- Anchors both door hinges of an oven behind a thin steel wall.
- Datum: the door's mid-height, and the cabinet's front face.
- The wall is 1.2 mm thick. The hinge leaves lie on its other side. Their M4 screws come through at 120.5 and 106.5 mm below, and 60.5 and 74.5 mm above mid-height, all 14 mm behind the front face.
- The wall's holes are slots that let the leaves move 1.5 mm either way in depth. The hinges are screwed on while the wall is out of the oven and open behind. They are set later, in the closed oven, with the screws turned from the door side only and no access behind.
- The door weighs about 2.6 kg, with its centre 135 mm from the hinge line. The hinges are 181 mm apart.
- Free space behind the wall: 30 mm sideways, and from 2 to 24 mm behind the front face.
- Dry, up to about 75 °C. One per oven, 600 a year.

Nobody can hold a nut behind this wall once the oven is closed, and the wall itself is no thread: 1.2 mm is less than two turns of M4. So one steel bar serves as the nut for all four screws.

It is stock flat bar in S235, 16 x 6 mm, sawn to 214 mm, drilled, tapped and zinc plated. Six millimetres gives more than eight turns of thread. The bar runs about 9.5 mm past the end screws.

The door's weight pulls on the upper hinge with 25.5 x 135 / 181 = 19 N, which the bar spreads along the wall instead of leaving it at two screws. Because the bar is not fixed to the wall, it moves with the leaves when they are set in their slots. Only the screws hold it up, so they are loosened for this and never all taken out. Centred 14 mm behind the face, it occupies 6 to 22 mm, and the 1.5 mm of setting keeps it inside the free space.

The model, in build123d:

```python
"""Hinge post. Z runs up from the door's mid-height, Y back from the screw line, 14 mm behind the cabinet's front face."""

from build123d import *

HINGE_Z = (-125, 56)
LEAF_H = 23
LEAF_SCREWS = (4.5, 18.5)
HINGE_HOLES = [z + s for z in HINGE_Z for s in LEAF_SCREWS]
POST_W, POST_T, POST_ENDS = 16, 6, (HINGE_Z[0] - 5, HINGE_Z[1] + LEAF_H + 5)
UP = (Align.CENTER, Align.CENTER, Align.MIN)

with BuildPart() as post:
    with Locations((0, 0, POST_ENDS[0])):
        Box(POST_T, POST_W, POST_ENDS[1] - POST_ENDS[0], align=UP)
    with Locations(Plane.YZ), Locations(*[(0, z) for z in HINGE_HOLES]):
        Hole(2)

result = post.part
```
